One motor turns both brushes of a vacuum robot's cleaning head. Design the case for its gears, without the lid; 300,000 a year.

Datum: the beater's axis and the face that bolts to the head. y rearward, z up, depth outward.

- Axes (y, z): bristle brush (37.5, 9.0), intermediate gear (−10.3, 8.5), idlers (11.1, 7.3) and (22.0, 4.7), motor (−24.9, 20.5).
- Gears lie 2.1 to 11.1 mm deep. Tip diameters: beater 16.8, bristle 22.4, idlers 12.6, intermediate 32.7 mm.
- Both brush gears have 12.6 mm journals toward the head, which end 6.4 mm behind the datum, and need their bearings here. The head's wall begins 4.8 mm behind the datum and has notches 16.4 mm wide round these axes. The other three gears run on fixed 2 mm pins.
- Motor, on the head's side: 10 mm boss, two M2.5 threads 16 mm apart, square to the line from the beater.
- Head's screw points: (−34, 3.5), (21, 25.5), (45.5, 27).
- A wall stands 15.7 mm out; the lid and its screws' heads need 3.6 mm of that. The floor is 14.5 mm below the datum.
- 0.1 N m at the beater in a jam; hair and grit.

The brief leaves 12.1 mm of depth, so the case is a flat tray 11.6 mm deep, with a floor and walls of 1.8 mm. Its outline follows the gears closely. Under the beater it ends 11 mm below the axis, 3.5 mm above the floor.

PA6 is tough at this thickness and stands grease. It also serves as the bearing: each brush gear's acetal journal runs directly in a 12.85 mm bore. Tubes lengthen these bores to 7.9 mm toward the brushes, which steadies gears that are held from one side.

Three bosses hold the pins in blind 1.98 mm seats. The motor is centred in a 10.1 mm hole and screwed on from inside the tray, before the gears go in.

Three ears take the screws to the head. Three more posts hold the lid; two of them carry collars that centre it, so the pins' outer ends line up without adjustment. All bores open toward the lid or the head, so the mould needs no side cores.

The part in OpenSCAD (millimetres):

```openscad
// Head gearbox. Its x and y are the brief's y and z, with the beater's axis at (7, 14.5); the face that bolts to the head is at z = -87, and depth runs toward -z.

$fn = 96;
EPS = 0.01;

DRAFT = 0.6;
THIN = 1.8;
SMALL_PILOT = 1.75;
SMALL_CLEAR = 2.5;
SMALL_BOSS = 5;
// chamfers of bores; the collars that centre a lid
LEAD_IN = 0.4;
SPIGOT_D = 3.8;
SPIGOT_H = 0.8;
PIN_SEAT = 1.98;
HEAD_STAGES = [[0.5, 12, 64], [0.7, 16, 22]];
IDLER_TEETH = 16;
BRISTLE_TEETH = 30;
CAN_MOTOR = [27.7, 37.8, 2.3, 12, 10, 16];
BEATER = [7, 14.5];
BRISTLE = [44.5, 23.5];
MOUTH = [-80, 84.5, -12, 65];
HEAD_LINE = 140.5;
GEARBOX_X = -87;
GEARBOX_DEPTH = 11.6;
GEARBOX_SCREWS = [[-27, 18], [28, 40], [52.5, 41.5]];
GEARBOX_LID_SCREWS = [[-20, 10.5], [7.2, 41.2], [52.4, 9.9]];

function polar(r, angle, centre = [0, 0]) = centre + r * [cos(angle), sin(angle)];

function bearing(a, b) = atan2(b[1] - a[1], b[0] - a[0]);

// Centre distance of a gear stage.
function apart(stage) = stage[0] * (stage[1] + stage[2]) / 2;

// Low walls need no draft.
function draft(z0, z1) = abs(z1 - z0) > 2.7 ? DRAFT : 0;

// A round post, d across at z0 and narrowing toward z1; root extends it backward from z0.
module post(at, d, z0, z1, lean = 0, root = 0) {
    h = abs(z1 - z0);
    translate([at[0], at[1], z0])
        rotate([z1 < z0 ? 180 : 0, 0, 0])
            translate([0, 0, -root])
                cylinder(h = h + root, d1 = d + 2 * root * tan(lean), d2 = d - 2 * h * tan(lean));
}

// A block with the outline of a belt laid round circles [centre, radius].
module belt(circles, z0, z1, root = 0) {
    hull()
        for (c = circles)
            post(c[0], 2 * c[1], z0, z1, draft(z0, z1), root);
}

module bar(a, b, width, z0, z1) {
    belt([[a, width / 2], [b, width / 2]], z0, z1);
}

module bosses(points, d, z0, z1, lean = undef) {
    for (p = points)
        post(p, d, z0, z1, is_undef(lean) ? draft(z0, z1) : lean, EPS);
}

// Cored holes, d across at z0; short ones need no draft.
module holes(points, d, z0, z1, lean = undef) {
    for (p = points)
        post(p, d, z0, z1, is_undef(lean) ? (abs(z1 - z0) > 5 ? 0.55 : 0) : lean, EPS);
}

// Chamfers of 30 degrees at the mouths of holes that go in from z, upward (1) or downward (-1).
module lead_ins(points, d, z, way) {
    holes(points, d + 2 * LEAD_IN, z, z + way * 2.2 * LEAD_IN, 30);
}

// Collars round a case's screw holes, which centre its lid.
module spigots(points, z, way) {
    bosses(points, SPIGOT_D, z, z + way * SPIGOT_H, 5);
}

HEAD_GEAR = polar(apart(HEAD_STAGES[1]), HEAD_LINE, BEATER);
HEAD_MOTOR = polar(apart(HEAD_STAGES[0]), HEAD_LINE, HEAD_GEAR);
HEAD_MOTOR_SCREWS = [for (turn = [-90, 90]) polar(CAN_MOTOR[5] / 2, HEAD_LINE + turn, HEAD_MOTOR)];
HEAD_MODULE = HEAD_STAGES[1][0];
BEATER_TEETH = HEAD_STAGES[1][2];

function third_corner(a, ra, b, rb) =
    let (d = norm(b - a))
    polar(ra, bearing(a, b) - acos((ra * ra + d * d - rb * rb) / (2 * ra * d)), a);

FIRST_IDLER = polar(HEAD_MODULE * (BEATER_TEETH + IDLER_TEETH) / 2, bearing(BEATER, BRISTLE) + 20, BEATER);
IDLERS = [
    FIRST_IDLER,
    third_corner(FIRST_IDLER, HEAD_MODULE * IDLER_TEETH, BRISTLE, HEAD_MODULE * (BRISTLE_TEETH + IDLER_TEETH) / 2)
];
GEARBOX_FLOOR = GEARBOX_X - THIN;
GEARBOX_JOINT = GEARBOX_X - GEARBOX_DEPTH;
// place and inner end; the lid shuts each in
HEAD_PINS = [
    [HEAD_GEAR, GEARBOX_X + 0.8],
    [IDLERS[0], GEARBOX_X + 1.9],
    [IDLERS[1], GEARBOX_X + 1.9]
];
SOCKET_D = 12.6;
SOCKET_X = MOUTH[0] - 0.6;

module gearbox_case(z0, z1, inset = 0, root = 0) {
    belt([
        [HEAD_GEAR, 19.2 - inset],
        [HEAD_MOTOR_SCREWS[0], 6.2 - inset],
        [HEAD_MOTOR, 7.3 - inset],
        [HEAD_MOTOR_SCREWS[1], 6.2 - inset]
    ], z0, z1, root);
    belt([
        [BEATER, 11 - inset],
        [BRISTLE, 13.8 - inset],
        [IDLERS[0], 9.4 - inset]
    ], z0, z1, root);
}

difference() {
    union() {
        gearbox_case(GEARBOX_X, GEARBOX_JOINT);
        for (p = GEARBOX_LID_SCREWS)
            post(p, SMALL_BOSS + 1, GEARBOX_X, GEARBOX_JOINT, DRAFT);

        bar(GEARBOX_SCREWS[0], HEAD_GEAR, 6.4, GEARBOX_X, GEARBOX_FLOOR);
        bar(GEARBOX_SCREWS[1], IDLERS[1], 6.4, GEARBOX_X, GEARBOX_FLOOR);
        bar(GEARBOX_SCREWS[2], BRISTLE, 6.4, GEARBOX_X, GEARBOX_FLOOR);

        bosses([BEATER, BRISTLE], SOCKET_D + 3.2, GEARBOX_X, SOCKET_X - 0.3);
        for (pin = HEAD_PINS)
            bosses([pin[0]], 4.8, GEARBOX_X, pin[1] + 1.1);
        spigots([for (i = [0, 2]) GEARBOX_LID_SCREWS[i]], GEARBOX_JOINT, -1);
    }

    gearbox_case(GEARBOX_JOINT, GEARBOX_FLOOR, THIN, EPS);

    holes([BEATER, BRISTLE], SOCKET_D + 0.25, GEARBOX_FLOOR, SOCKET_X);
    lead_ins([BEATER, BRISTLE], SOCKET_D + 0.25, GEARBOX_FLOOR, 1);

    for (pin = HEAD_PINS) {
        holes([pin[0]], PIN_SEAT, GEARBOX_FLOOR, pin[1]);
        lead_ins([pin[0]], PIN_SEAT, GEARBOX_FLOOR, 1);
    }

    holes([HEAD_MOTOR], CAN_MOTOR[4] + 0.1, GEARBOX_X, GEARBOX_FLOOR - EPS);
    holes(HEAD_MOTOR_SCREWS, 2.8, GEARBOX_X, GEARBOX_FLOOR - EPS);
    holes(GEARBOX_SCREWS, SMALL_CLEAR, GEARBOX_X, GEARBOX_FLOOR - EPS);
    holes(GEARBOX_LID_SCREWS, SMALL_PILOT, GEARBOX_JOINT - SPIGOT_H, GEARBOX_X + EPS);
}
```
